Upper end of a removable camera mount: it plugs into a drone's belly, and the camera hangs from it on dampers.

- Datum: pan axis, at the lower face of the drone's coupling ring.
- Ring: bore 91 mm, outside 96. Three 3 mm pins at +5 stand 1.55 mm into the bore, at 20°, 130° and 250°. An M3 lock screw enters at 85°, also at +5. Foam, 0.7 mm when squeezed, seals the lower face.
- Free height inside the ring: 17 mm, but 12 mm in the middle 36 mm.
- Below: four M3 bolts on radius 57, at 45° to the axes, with spacers ending at -10. An 83 mm collar rises to -6.4; a ring of soft foam, 74 mm inside and 89 outside, is glued under the cap and rests on it. A slip ring comes up in the middle, and two 2.8 mm cables at y ±33.5.
- Controller board, 64 x 48 mm, at +6 on M2.5 screws at x ±27.
- Payload 2 kg; landing at 16 g gives 320 N. Rain. 200 a year.

To change a payload quickly, the cap goes up, turns 20° and is locked by one screw. The pins' uneven spacing allows only one position.

It is milled from 6061, since slots, posts and seal face must agree. The spigot is 90.9 mm across and reaches to +10. Each slot is 3.2 mm high and its flat roof hangs on a round pin, which may dent it at 320 / 3 = 107 N. The spigot's wall is about 3 mm behind slots and lock screw, which leaves 1.2 mm at the slots' floor, and 1.75 mm elsewhere.

Below the shoulder the cap is hollowed to a thin skirt and a 1.2 mm web. The collar rises into this hollow, so rain has to turn upward to get in. Four posts, 7 to 8 mm wide, blend into the skirt and take the damper bolts in 7 mm of thread. An opening in the web passes slip ring and cables, and two bosses carry the board.

CAD program (FreeCAD, mm):

```python
"""Gimbal cap. Goes up into the coupling ring and turns onto its pins; holds the gimbal's controller, and the four posts that the camera hangs from.
The origin is on the pan axis, 266 mm below the ring's lower face."""

import math
import FreeCAD as App
import Part
from FreeCAD import Vector

RING_D = 96
RING_BORE = 91
RING_Z = 266
RING_SEAL = 0.7
BAYONET_Z, BAYONET_ANGLES, BAYONET_TURN, BAYONET_PIN, LOCK_ANGLE = 271, (20, 130, 250), 20, (3, 4), 85
BAYONET_FLOOR, BAYONET_SLOT, BAYONET_SAW, BAYONET_ENTRY, BAYONET_LEAD = 43.6, 3.2, 20, 8, 1.5
CAP_Z, CAP_FLANGE_D, CAP_FLANGE_H, CAP_SPIGOT, CAP_WEB, CAP_WALL, CAP_THIN_WALL = 256, 104, 4.5, 10, 1.2, 3.1, 1.8
DAMPER_R, DAMPER_POST_D = 57, 8
STAGE_SEAL = (74, 89)
DRIVER_SCREW_X = 27
DRIVER_Z = 272
PITCH = {2.5: 0.45, 3: 0.5}
UP, DOWN = Vector(0, 0, 1), Vector(0, 0, -1)
ORIGIN = Vector(0, 0, 0)


def around(r, angle, y=0, z=0):
    return App.Rotation(UP, angle).multVec(Vector(r, y, z))


def arc(center, start, end):
    """The shorter arc from start to end."""
    middle = (start + end) * 0.5 - center
    return Part.Arc(start, center + middle * (start.distanceToPoint(center) / middle.Length), end)


def prism(curves, z0, z1):
    face = Part.Face(Part.Wire([c.toShape() for c in curves]))
    face.translate(Vector(0, 0, z0))
    return face.extrude(Vector(0, 0, z1 - z0))


def bore(shape, place, direction, d, depth, tap):
    shape = shape.cut(Part.makeCylinder(d / 2, tap, place, direction))
    if tap < depth:
        shape = shape.cut(Part.makeCylinder((d - PITCH[d]) / 2, depth, place, direction))
    return shape


def disc(d, z0, z1, x=0, y=0):
    return Part.makeCylinder(d / 2, z1 - z0, Vector(x, y, z0))


DIAGONALS = (45, 135, 225, 315)
DRIVER_SCREWS = [(-DRIVER_SCREW_X, 0), (DRIVER_SCREW_X, 0)]
CAP_SHOULDER = RING_Z - RING_SEAL
CAP_TOP = RING_Z + CAP_SPIGOT
BAYONET_SLOT_Z = BAYONET_Z + BAYONET_PIN[0] / 2 - BAYONET_SLOT  # the slot's roof lies on the pins
CAP_HOLES = [*[(around(DAMPER_R, a, z=CAP_Z), UP, 3, 8, 7) for a in DIAGONALS],
             *[(Vector(x, y, DRIVER_Z), DOWN, 2.5, 6.8, 5.2) for x, y in DRIVER_SCREWS],
             (around(RING_BORE / 2 - 0.05, LOCK_ANGLE, z=BAYONET_Z), around(-1, LOCK_ANGLE), 3, 4, 4)]
BAYONET_ENTRIES = [around(BAYONET_FLOOR + BAYONET_ENTRY / 2 + 0.05, a + BAYONET_TURN) for a in BAYONET_ANGLES]
CAP_PADS = [*[(a - 6, a + BAYONET_TURN + 7) for a in BAYONET_ANGLES], (LOCK_ANGLE - 3, LOCK_ANGLE + 3)]


def ribbed_disc(d, rib, fillet=2.6):
    """Outline of a disc with a round-ended rib out to each damper."""
    r, h = d / 2, rib / 2
    y = h + fillet
    x = math.sqrt((r + fillet) ** 2 - y ** 2)
    k = r / (r + fillet)
    curves = []
    for a in DIAGONALS:
        c0, c1 = around(x, a, -y), around(x, a, y)
        p0, p1 = around(x, a, -h), around(DAMPER_R, a, -h)
        p2, p3 = around(DAMPER_R, a, h), around(x, a, h)
        curves += [arc(c0, c0 * k, p0),
                   Part.LineSegment(p0, p1),
                   Part.Arc(p1, around(DAMPER_R + h, a), p2),
                   Part.LineSegment(p2, p3),
                   arc(c1, p3, c1 * k),
                   arc(ORIGIN, c1 * k, around(x, a + 90, -y) * k)]
    return curves


def spigot_bore(fillet=7.2):
    """Outline of the spigot's inside, with a smooth run from the thin wall to each pad."""
    r, thin = RING_BORE / 2, RING_BORE / 2 - CAP_THIN_WALL
    reach = CAP_WALL + fillet
    run = math.degrees(math.acos(((thin - fillet) ** 2 + r ** 2 - reach ** 2) / (2 * (thin - fillet) * r)))
    pads = sorted(CAP_PADS)
    curves = []
    for i, (first, last) in enumerate(pads):
        c0, f0 = around(r, first), around(thin - fillet, first - run)
        c1, f1 = around(r, last), around(thin - fillet, last + run)
        p0, p1 = around(thin, first - run), c0 + (f0 - c0) * (CAP_WALL / reach)
        p2, p3 = around(r - CAP_WALL, first), around(r - CAP_WALL, last)
        p4, p5 = c1 + (f1 - c1) * (CAP_WALL / reach), around(thin, last + run)
        following = pads[(i + 1) % len(pads)][0]
        curves += [arc(f0, p0, p1), arc(c0, p1, p2), arc(ORIGIN, p2, p3),
                   arc(c1, p3, p4), arc(f1, p4, p5),
                   arc(ORIGIN, p5, around(thin, following - run))]
    return curves


def slot_arc(r, first, last, width):
    h = width / 2
    p0, p1 = around(r + h, first), around(r + h, last)
    p2, p3 = around(r - h, last), around(r - h, first)
    return [arc(ORIGIN, p0, p1), Part.Arc(p1, around(r, last, h), p2),
            arc(ORIGIN, p2, p3), Part.Arc(p3, around(r, first, -h), p0)]


def slot_overall(length, width):
    """Outline of a slot along y."""
    r, y = width / 2, (length - width) / 2
    p0, p1, p2, p3 = Vector(r, -y, 0), Vector(r, y, 0), Vector(-r, y, 0), Vector(-r, -y, 0)
    return [Part.LineSegment(p0, p1), Part.Arc(p1, Vector(0, length / 2, 0), p2),
            Part.LineSegment(p2, p3), Part.Arc(p3, Vector(0, -length / 2, 0), p0)]


def plain_gimbal_cap():
    flange = prism(ribbed_disc(CAP_FLANGE_D, DAMPER_POST_D), CAP_Z, CAP_Z + CAP_FLANGE_H)
    body = prism(ribbed_disc(RING_D, DAMPER_POST_D - 1), CAP_Z, CAP_SHOULDER)
    spigot = disc(RING_BORE - 0.1, CAP_SHOULDER, CAP_TOP)
    spigot = spigot.makeChamfer(BAYONET_LEAD, [e for e in spigot.Edges if e.BoundBox.ZMin > CAP_TOP - 0.01])
    cap = flange.fuse(body).fuse(spigot).removeSplitter()
    cap = cap.cut(disc(RING_D - 2 * CAP_WEB, CAP_Z, CAP_SHOULDER - CAP_WEB))
    cap = cap.cut(disc(CAP_FLANGE_D - 3, CAP_Z, CAP_Z + CAP_FLANGE_H - 1.5))
    # the wall is thick only behind the slots and the lock screw
    cap = cap.cut(prism(spigot_bore(), CAP_SHOULDER, CAP_TOP))
    for x, y in DRIVER_SCREWS:
        cap = cap.fuse(disc(6, CAP_SHOULDER, DRIVER_Z, x, y))
    cap = cap.removeSplitter()
    cap = cap.cut(prism(slot_overall(STAGE_SEAL[0] - 3, 44), CAP_SHOULDER - CAP_WEB, CAP_SHOULDER))
    for hole in CAP_HOLES:
        cap = bore(cap, *hole)
    return cap


cap = plain_gimbal_cap()
for a in BAYONET_ANGLES:
    slot = slot_arc(BAYONET_FLOOR + BAYONET_SAW / 2, a, a + BAYONET_TURN + 1, BAYONET_SAW)
    cap = cap.cut(prism(slot, BAYONET_SLOT_Z, BAYONET_SLOT_Z + BAYONET_SLOT))
for p in BAYONET_ENTRIES:
    cap = cap.cut(disc(BAYONET_ENTRY, BAYONET_SLOT_Z + 1, CAP_TOP, p.x, p.y))

result = cap.removeSplitter()
Part.show(result)
```
